Leads run across the hall floor from a robot's control cabinet to a column. They need a cover where people walk.

- Eight leads lie side by side on flat concrete. The thickest is 20 mm.
- Measured from the duct's centre line, they occupy 89 mm to one side and 59 mm to the other.
- The stretch to be covered is 2.4 m long. The room is 2.6 m long, 300 mm wide and 60 mm high.
- A person may step on it anywhere: 1 kN on a shoe 100 mm wide and 200 mm long.
- It must come off so that a lead can be replaced.
- The floor is dusty and is sometimes wet.
- 12 a year.

At twelve a year a folded sheet is enough: 3 mm galvanised steel, laser-cut and bent to a hat section 2,400 mm long. The zinc copes with a wet floor without painting.

The inside is 200 x 45 mm. That clears the outermost lead by 11 mm and leaves 25 mm over the thickest, so leads can cross. Outside it is 48 mm high.

The worst footstep has the shoe across the duct. I take the top as a simple beam of 200 mm span and 100 mm width. The moment is 1,000 × (200/4 − 200/8) = 25,000 N mm, and 25,000 × 6 / (100 × 3²) gives 167 MPa. The bent corners and the sheet beside the shoe reduce that.

Feet turned outward bring the width to 270 mm. Each has three 12 mm holes for 8 mm concrete screws, at the middle and 100 mm from the ends. All six are reached from above, so the duct lifts off without disturbing the leads.

An 8 mm concrete screw is named for its drill, and its thread is over 10 mm across, so it won't pass the 9 mm hole that suits an M8 bolt. That is why all six are 12 mm.

Bare zinc is slippery when wet, and the sides are upright steps of 48 mm that a foot can catch. Black-and-yellow anti-slip tape, 150 mm wide, therefore runs along the middle of the whole top. It is stuck on in the workshop, on clean, dry zinc, and leaves 28 mm bare at each side. The tape makes the steps easy to see but doesn't remove them: the room leaves only 47 mm beside each wall, too little for a ramp.

The part in CadQuery (millimetres):

```python
"""Floor duct; anti-slip tape, 150 wide, is stuck along its top."""

import cadquery as cq

SCREW_HOLE = 12  # passes an 8 mm concrete screw, whose thread is over 10 across
FLOOR_DUCT_L = 2400
FLOOR_DUCT_T = 3
FLOOR_DUCT_SCREWS = [(x, y) for x in (-120, 120) for y in (-1100, 0, 1100)]

# Half of the folded section, bent to 3 inside and 6 outside, then mirrored
duct = (
    cq.Workplane("XZ")
    .moveTo(0, 45)
    .lineTo(97, 45)
    .tangentArcPoint((100, 42), relative=False)
    .lineTo(100, 6)
    .tangentArcPoint((106, 0), relative=False)
    .lineTo(135, 0)
    .lineTo(135, FLOOR_DUCT_T)
    .lineTo(106, FLOOR_DUCT_T)
    .tangentArcPoint((103, 6), relative=False)
    .lineTo(103, 42)
    .tangentArcPoint((97, 48), relative=False)
    .lineTo(0, 48)
    .mirrorY()
    .extrude(FLOOR_DUCT_L / 2, both=True)
)

# Screw holes through the flanges
screw_holes = (
    cq.Workplane("XY", origin=(0, 0, -1))
    .pushPoints(FLOOR_DUCT_SCREWS)
    .circle(SCREW_HOLE / 2)
    .extrude(FLOOR_DUCT_T + 2)
)

result = duct.cut(screw_holes)
```
